- Sits in the middle of a column's piston. It clamps the piston's two halves together, leads sample from a hose to the lower half, and lets a screw in the lid pick the piston up.
- Datum: the upper half's floor, where it seats over an O-ring in a 24 mm recess.
- Lower half: M10 × 1 thread in plastic, down to 10.5 mm below datum. Under it a 7 mm bore ends at 14.5 mm on an O-ring, 4 × 1.5, round a 3.2 mm hole.
- Hose: a banjo elbow, M8 × 1, leaving sideways; its tip reaches 8.3 mm in and needs an O-ring of 4 × 1.5.
- Lid screw: M8 × 1. Its tip stops at 20.5 mm when free and 14 mm when coupled; a 14 mm clip on it then comes down to 23.6 mm.
- The parked lid's ceiling is at 31 mm.
- Driving liquid at up to 8 bar surrounds the hub and must not reach the sample.
- Lifting pull: about 150 N.
- Salt, caustic, ethanol.
- 100 a year.

Hose and lid screw both want the middle of the piston. I give the screw the top and bring the hose in through a side flat.

The body is 27 mm hexagon bar in 316L, 30.5 mm high, which clears the lid by 0.5 mm. The hexagon covers the 24 mm recess, gives a spanner hold and offers a flat for the port. It is turned, the port is milled, and it is electropolished for the sample.

Below, an M10 × 1 stud of 9 mm draws the halves together. A 6.8 mm nose runs on to 13.3 mm and squeezes its O-ring to 1.2 mm, so sample never meets the thread.

The elbow's port is 9.5 mm deep and likewise seals at its floor. Driving liquid outside could push that O-ring inward, so a lip, 3.2 mm across and 1 mm high, backs it from inside.

On top, a 15 mm well takes the screw's clip. The M8 thread starts at 20 mm, so the free screw clears it by 0.5 mm. The screw's hole ends 2.7 mm above the sample's; at the thinnest place, 1.1 mm of steel parts it from the elbow's port.

The part in OpenSCAD (millimetres):

```openscad
// Feed hub. Clamps the adapter together, leads the hose to its middle and takes the draw screw.

$fn = 96;
eps = 0.01;

PORT_PITCH = 1;
PORT_SEAT_H = 1.2;
FLOW_D = 3.2;
// each joint of the process line squeezes an O-ring 4 x 1.5 under its tip, ahead of the thread
FEED_SEAT_D = 7;
TIP_D = 6.8;
VENT_THREAD = 8;
RIM_T = 2.5;
CUP_FLOOR = 17;
FEED_HUB_AF = 27;
FEED_HUB_H = 30.5;
HUB_THREAD = 10;
HUB_STUD = 9;
HUB_PORT_Z = 6.5;
HUB_WAY_TOP = 8.3;
ELBOW_THREAD = 8;
ELBOW_TAP = 7;
ELBOW_DEPTH = 9.5;
LIP_D = 3.2;
LIP_H = 1;
LIP_BORE = 2.2;
DRAW_WELL_D = 15;
DRAW_WELL_Z = 20;
DRAW_TAP_Z = 12.5;
DRAW_FLOOR = 11;
STUD_CHAMFER = 0.7;

tip = RIM_T + PORT_SEAT_H - CUP_FLOOR;

// A cylinder of diameter d on the z axis, from z0 up to z1.
module Round(d, z0, z1) {
    translate([0, 0, z0])
        cylinder(d = d, h = z1 - z0);
}

// Down from z = 0. The lip on its floor backs the O-ring against the hydraulic pressure outside it.
module elbow_port() {
    difference() {
        union() {
            Round(ELBOW_THREAD, -ELBOW_TAP, eps);  // M8 x 1
            Round(FEED_SEAT_D, -ELBOW_DEPTH, 0);
        }
        Round(LIP_D, -ELBOW_DEPTH - eps, LIP_H - ELBOW_DEPTH);
    }
}

// The threaded stud with its undercut, and the tip below it.
module stud() {
    r = HUB_THREAD / 2;
    neck_r = r - 0.7 * PORT_PITCH;
    rotate_extrude()
        polygon([
            [0, tip],
            [TIP_D / 2, tip],
            [TIP_D / 2, -HUB_STUD],
            [r - STUD_CHAMFER, -HUB_STUD],
            [r, -HUB_STUD + STUD_CHAMFER],  // M10 x 1
            [r, -2 * PORT_PITCH],
            [neck_r, -2 * PORT_PITCH],
            [neck_r, 1],
            [0, 1]
        ]);
}

difference() {
    union() {
        linear_extrude(FEED_HUB_H)
            circle(r = FEED_HUB_AF / 2 / cos(30), $fn = 6);
        stud();
    }
    Round(FLOW_D, tip - eps, HUB_WAY_TOP);
    Round(DRAW_WELL_D, DRAW_WELL_Z, FEED_HUB_H + eps);
    Round(VENT_THREAD, DRAW_TAP_Z, FEED_HUB_H + eps);  // M8 x 1
    Round(VENT_THREAD - PORT_PITCH, DRAW_FLOOR, FEED_HUB_H + eps);
    translate([0, -FEED_HUB_AF / 2, HUB_PORT_Z])
        rotate([90, 0, 0]) {
            elbow_port();
            Round(LIP_BORE, -FEED_HUB_AF / 2, 0);
        }
}
```
